- Job: closes a quadcopter's centre frame from above and carries its battery. One per aircraft, 300 a year.
- Datum: aircraft centre, plate's underside; y to the nose.
- Below: four 23 square arms at 45, 135, 225 and 315°, from radius 60. M3 bolts pass down at radii 74 and 111 under 10 mm washers, up to 1.3 kN each.
- Cheeks 3 thick flank each arm; their tabs, 11 long and 3 high, come up at radii 74.5 and 108.5.
- M3 pillars at (±19.5, ±58).
- Above: a 4 kg battery, 90 wide, on bonded rubber pads 20 deep: 41 long at (±26, ±42), 51 long at (0, ±14.5). It presses with 120 N in a hard landing.
- A 20 mm strap crosses under the plate at y = 0 and rises round the battery.
- Warm electronics sit below. Arm width varies by ±0.2.

Clamping and carrying are both flat work, so this is a 3 mm phenolic laminate sheet, routed to shape. The tabs are 3 high and end flush with its upper face, clear of the battery.

The outline is 193 square with a lobe over each arm, so that both bolts and all cheek tabs lie well inside it. Bolt and pillar holes are 3.2. The tab slots are 0.1 loose toward the arm and 0.3 away from it, for the arm's tolerance, with relieved corners.

Strap slots at x = ±36 are 4.5 x 30. They lie outboard of the long pads, which end at 25.5, so the strap rises without rubbing on them.

Two 30 x 12 openings at y = ±33 let warm air out under the battery, though the short pads cover part of them. Two more slots, 46 long, lie at x = ±60.

CAD program (CadQuery, mm):

```python
"""Top plate."""

import cadquery as cq

M3_HOLE = 3.2
TAB_PLAY = 0.2
MORTISE_IN, MORTISE_OUT = 0.1, 0.3  # across a tab, toward the tube and away from it: takes a tube of +-0.2 between sheets of +-0.15
MORTISE_SHIFT = (MORTISE_OUT - MORTISE_IN) / 2
RELIEF_R, RELIEF_IN = 1.0, 0.6  # corner reliefs of tabs and slots
ARM_ANGLES = (45, 135, 225, 315)  # front right, front left, rear left, rear right
TUBE = 23
ROOT_BOLTS = (74, 111)
CHEEK_T = 3
CHEEK_TABS = (74.5, 108.5)
CHEEK_TAB_L = 11
TOP_T = 3
LOBED_QUARTER = [(82, 46.5, 2), (96.5, 61, 3), (96.5, 84, 3), (84, 96.5, 3), (61, 96.5, 3), (28, 63.5, 2)]
OUTER_SLOT_X, OUTER_SLOT_L, SLOT_W = 60, 46, 4.5
STRAP_SLOT_X, STRAP_SLOT_L = 36, 30
VENT_Y, VENT_W, VENT_L = 33, 30, 12
MID_POSTS = [(sx * 19.5, sy * 58) for sy in (1, -1) for sx in (1, -1)]


def rounded(corners):
    """A plate from a polygon of (x, y, corner radius)."""
    body = cq.Workplane("XY").polyline([c[:2] for c in corners]).close().extrude(TOP_T)
    for x, y, radius in corners:
        body = body.edges(cq.selectors.NearestToPointSelector((x, y, TOP_T / 2))).fillet(radius)
    return body


def both_sides(half):
    return [*half, *[(-x, y, r) for x, y, r in reversed(half)]]


def mortises(points, length, width):
    """Slots for tabs, relieved in their corners."""
    length, width = length + TAB_PLAY, width + MORTISE_IN + MORTISE_OUT
    dx, dy = length / 2 - RELIEF_IN, width / 2 - RELIEF_IN
    reliefs = [(x + sx * dx, y + sy * dy) for x, y in points for sx in (1, -1) for sy in (1, -1)]
    slots = cq.Workplane("XY").pushPoints(points).rect(length, width).extrude(TOP_T)
    return slots.union(cq.Workplane("XY").pushPoints(reliefs).circle(RELIEF_R).extrude(TOP_T))


def rounded_slots(points, width, length, radius):
    return cq.Workplane("XY").pushPoints(points).rect(width, length).extrude(TOP_T).edges("|Z").fillet(radius)


# The outline with its bolt and pillar holes, tab slots and outer slots
plate = rounded(both_sides([*[(x, -y, r) for x, y, r in reversed(LOBED_QUARTER)], *LOBED_QUARTER]))

bolts = cq.Workplane("XY").pushPoints([(r, 0) for r in ROOT_BOLTS]).circle(M3_HOLE / 2).extrude(TOP_T)
tab_slots = mortises(
    [(r, side * ((TUBE + CHEEK_T) / 2 + MORTISE_SHIFT)) for r in CHEEK_TABS for side in (1, -1)],
    CHEEK_TAB_L,
    CHEEK_T,
)
for angle in ARM_ANGLES:
    plate = plate.cut(bolts.rotate((0, 0, 0), (0, 0, 1), angle))
    plate = plate.cut(tab_slots.rotate((0, 0, 0), (0, 0, 1), angle))

plate = plate.faces(">Z").workplane(origin=(0, 0, 0)).pushPoints(MID_POSTS).hole(M3_HOLE)

result = (
    plate
    .cut(rounded_slots([(-OUTER_SLOT_X, 0), (OUTER_SLOT_X, 0)], SLOT_W, OUTER_SLOT_L, 1.7))
    .cut(rounded_slots([(-STRAP_SLOT_X, 0), (STRAP_SLOT_X, 0)], SLOT_W, STRAP_SLOT_L, 1.7))
    .cut(rounded_slots([(0, -VENT_Y), (0, VENT_Y)], VENT_W, VENT_L, 2))
)
```
